One mast carries a pallet truck's lidar, screen and handle, and hides their cables. From the middle (x), front face (y) and floor (z), it rests on two ribs at z 835 and against a steel wall at y 305; six M6 screws come through that wall at x ±82, z 860, 925 and 990. The lidar's head sits on top at z 1722, with screws at the back: M4 at x ±50, z 1710, M5 at ±22, z 1690, the latter passing through into the threads of the lidar's bracket, which stands inside the mast. Each side (x ±90) takes the handle's M5 screws at y 244 and 294, z 1702, and y 268, z 1499 and 1549. The front (y 233) takes the screen's M5 screws at x ±50, z 1475 and 1505, and a cable grommet of 31 mm rim at z 1590. Cover strips, 2 × 52.6 mm, must end flush on the sides; an M5 screw at y 268, z 1012 holds the lower end of each. People pull the handle with 500 N at z 1445. 200 a year.

Everything the mast needs along its length is the same section, so it is a hollow extrusion in 6063-T6, 180 × 72 mm, sawn to 887 mm, then drilled and tapped in a jig.

Strength is no issue. The pull gives 500 × (1445 − 990) = 228 N m at the top wall screws, and over a section modulus of about 78 cm³ that is 3 MPa. The stiffness helps the lidar stay steady.

The threads set the walls. The sides are 14 mm thick, so the M6 screws can run 16 mm deep into them from behind and the handle's M5 screws find full threads. Front and rear are 6 mm, enough for the screen's M5.

A recess 2 mm deep in each side takes the cover strips flush, and 24 mm cable openings lie under them. The front has a 32 mm hole, which clears the grommet's rim.

CAD program (FreeCAD, mm):

```python
"""Mast."""

import math
import FreeCAD as App
import Part
from FreeCAD import Vector

CLEAR = {3: 3.4, 3.5: 3.9, 4: 4.5, 4.2: 4.6, 5: 5.5, 6: 6.6, 8: 9, 10: 11, 12: 13.5}  # holes for screws
PITCH = {3: 0.5, 4: 0.7, 5: 0.8, 6: 1, 8: 1.25, 10: 1.5, 12: 1.75, 16: 2}
CABLE_HOLE = 24
WALL_Y = 305
SCREEN_WAY = 32
MAST_W, MAST_Y, MAST_TOP = 180, 233, 1722
MAST_Z, MAST_WALL, MAST_SIDE, MAST_SCREWS, HARNESS_HOLES = 835, 6, 14, (860, 925, 990), (1200, 1400)
STRIP_T, STRIP_Y, STRIP_Z = 2, (236, 289), 1000  # covers over the harness openings
HEAD_SCREW = (50, 1710)
PERCH_SCREW = (22, 1690)
BRACKET_SCREWS = (50, (1475, 1505))
SCREEN_CABLE_Z = 1590
HANDLE_AT, HANDLE_TILT, HANDLE_L = (0, 138, 1445), 27, 288
BRACE_Y = 268
BRACE_Z = 1524
TAB_SCREWS = 50
MAST_SCREW_X = (MAST_W - MAST_SIDE) / 2 - 1
REAR = Vector(0, 1, 0)
FRONT = Vector(0, -1, 0)


def sin(angle):
    return math.sin(math.radians(angle))


def cos(angle):
    return math.cos(math.radians(angle))


def each_side(*points):
    """The points, then their mirror images across x = 0."""
    return [*points, *((-x, *rest) for x, *rest in points)]


def bores(part, d, depth, way, places, point=False):
    """Holes in the part, each going in against the way its face points; with the drill's point if they are blind."""
    places = [Vector(*p) for p in places]
    part = part.cut([Part.makeCylinder(d / 2, depth, p, -way) for p in places])
    if point:
        part = part.cut([Part.makeCone(d / 2, 0, 0.3 * d, p - way * depth, -way) for p in places])
    return part


def tapped(part, d, depth, way, places):
    """Blind threads, drilled three pitches deeper."""
    part = bores(part, d, depth, way, places)
    return bores(part, round(d - PITCH[d], 1), depth + 3 * PITCH[d], way, places, point=True)


HANDLE_END = (HANDLE_AT[1] + HANDLE_L * sin(HANDLE_TILT), HANDLE_AT[2] + HANDLE_L * cos(HANDLE_TILT))
TAB_HOLES = [(HANDLE_END[0] - TAB_SCREWS / 2, HANDLE_END[1]), (BRACE_Y, BRACE_Z + TAB_SCREWS / 2), (BRACE_Y, BRACE_Z - TAB_SCREWS / 2), (HANDLE_END[0] + TAB_SCREWS / 2, HANDLE_END[1])]
STRIP_SCREW = (BRACE_Y, STRIP_Z + 12)


def mast_profile():
    half, height, (near, far) = MAST_W / 2, MAST_TOP - MAST_Z, STRIP_Y

    outside = Part.makeBox(MAST_W, WALL_Y - MAST_Y, height, Vector(-half, MAST_Y, MAST_Z))
    upright = [e for e in outside.Edges if abs(e.Length - height) < 0.01]
    outside = outside.makeFillet(5, [e for e in upright if e.CenterOfMass.y > WALL_Y - 0.01])

    inside = Part.makeBox(MAST_W - 2 * MAST_SIDE, WALL_Y - MAST_Y - 2 * MAST_WALL, height,
                          Vector(MAST_SIDE - half, MAST_Y + MAST_WALL, MAST_Z))
    inside = inside.makeFillet(4, [e for e in inside.Edges if abs(e.Length - height) < 0.01])

    recesses = [Part.makeBox(STRIP_T, far - near, height, Vector(x, near, MAST_Z)) for x in (-half, half - STRIP_T)]
    return outside.cut([inside, *recesses])


mast = mast_profile()
for side in (1, -1):
    way = Vector(side, 0, 0)
    mast = bores(mast, CABLE_HOLE, MAST_SIDE, way, [(side * MAST_W / 2, BRACE_Y, z) for z in HARNESS_HOLES])
    mast = bores(mast, 5, MAST_SIDE, way, [(side * MAST_W / 2, y, z) for y, z in (*TAB_HOLES, STRIP_SCREW)])
mast = tapped(mast, 6, 16, REAR, each_side(*((MAST_SCREW_X, WALL_Y, z) for z in MAST_SCREWS)))
mast = bores(mast, 4, MAST_WALL, REAR, each_side((HEAD_SCREW[0], WALL_Y, HEAD_SCREW[1])))
mast = bores(mast, 5, MAST_WALL, FRONT, each_side(*((BRACKET_SCREWS[0], MAST_Y, z) for z in BRACKET_SCREWS[1])))
mast = bores(mast, CLEAR[5], MAST_WALL, REAR, each_side((PERCH_SCREW[0], WALL_Y, PERCH_SCREW[1])))
mast = bores(mast, SCREEN_WAY, MAST_WALL, FRONT, [(0, MAST_Y, SCREEN_CABLE_Z)])

result = mast
Part.show(result)
```
